This part is the foot of a square candle lantern and keeps its warm floor off the table.

- The floor above is polished 0.5 mm nickel silver. Its underside is flat over a 96.9 mm square, centred on the lantern's axis.
- The floor's underside must be 10 to 15 mm above the table.
- The empty lantern weighs 0.69 kg, with its centre of gravity 120 mm above the table. With the door wide open, that centre lies up to 15 mm off the axis.
- It must not tip on a 10° slope. A candle adds up to 150 g.
- It must not scratch a varnished table, and it shows, so it has to match the floor's colour without plating.
- 500 a year, with no money for dies.

The slope sets the width. At 10° the centre of gravity moves 120 × tan 10° = 21 mm, plus the 15 mm from the open door, so support must lie 36 mm out. A 75 mm square band standing on rounded hems touches the table 36.5 mm out, which just does it.

I use the floor's own 0.5 mm nickel silver, laser cut and folded on the brake. Total height is 13 mm. At the top, an inturned flange reaches 5 mm in from the outer face, which leaves a flat ring to solder to the floor; the middle is cut away.

The four hems put a smooth round on the table instead of a cut edge. Each is 70 mm long: its end is 35 mm from the centre, and the next hem's inner face is at 35.5 mm, so they clear each other. Reliefs of 2.5 mm at the corners let the punch pass the hems when the walls are folded.

CAD program (FreeCAD, mm):

```python
"""Plinth, drawn upside down: the flange's face that meets the floor is at z = 0, the hems touch the table at z = 13, and z is the lantern's axis."""

import FreeCAD as App
import Part
from FreeCAD import Vector

T = 0.5  # all sheet
BEND_R = 0.5  # inside every fold
HEM = 2  # straight leg of each hem
PLINTH_W, PLINTH_H = 75, 13
PLINTH_FLANGE = 5  # soldered under the floor
PLINTH_HEM_L, PLINTH_RELIEF = 70, 2.5  # the lantern stands on four rounded hems
CORNER_GAP, RELIEF = 0.2, 1.5  # each wall ends this far short of the next one's inner face; height of the corner reliefs
PLINTH_WALL = PLINTH_H - BEND_R - T


def square_block(width, height, x=0, y=0, z=0):
    """A square block standing on the middle of its base."""
    return Part.makeBox(width, width, height, Vector(x - width / 2, y - width / 2, z))


def hem(edge, length):
    """An inward hem; edge is the middle of the edge that takes it, on the outer face."""
    outer = BEND_R + T

    def point(y, z):
        return edge + Vector(-length / 2, y, z)

    leg = Part.makePolygon([
        point(2 * outer, 0),
        point(2 * outer, -HEM),
        point(2 * outer - T, -HEM),
        point(2 * outer - T, 0),
    ])
    profile = Part.Wire([
        Part.Arc(point(0, 0), point(outer, outer), point(2 * outer, 0)).toShape(),
        *leg.Edges,
        Part.Arc(point(2 * outer - T, 0), point(outer, BEND_R), point(T, 0)).toShape(),
        Part.LineSegment(point(T, 0), point(0, 0)).toShape(),
    ])
    return Part.Face(profile).extrude(Vector(length, 0, 0))


def pan(width, height, relief):
    """A square with its four edges turned up."""
    outside = square_block(width, height)
    outside = outside.makeFillet(
        BEND_R + T, [e for e in outside.Edges if e.CenterOfMass.z < 0.001]
    )
    inside = square_block(width - 2 * T, height - T, z=T)
    inside = inside.makeFillet(
        BEND_R, [e for e in inside.Edges if e.CenterOfMass.z < T + 0.001]
    )
    tray = outside.cut(inside)
    for x in (-width / 2, width / 2):
        for y in (-width / 2, width / 2):
            tray = tray.cut(square_block(2 * (T + CORNER_GAP), height, x, y))
            tray = tray.cut(square_block(2 * relief, RELIEF, x, y))
    return tray


opening = square_block(PLINTH_W - 2 * PLINTH_FLANGE, T)
opening = opening.makeFillet(
    PLINTH_FLANGE,
    [e for e in opening.Edges if abs(e.Vertexes[0].Z - e.Vertexes[-1].Z) > T / 2],
)
plinth = pan(PLINTH_W, PLINTH_WALL, PLINTH_RELIEF).cut(opening)

plinth_hem = hem(Vector(0, -PLINTH_W / 2, PLINTH_WALL), PLINTH_HEM_L)
plinth = plinth.multiFuse(
    [plinth_hem.rotated(Vector(0, 0, 0), Vector(0, 0, 1), angle) for angle in (0, 90, 180, 270)]
)

result = plinth.removeSplitter()
Part.show(result)
```
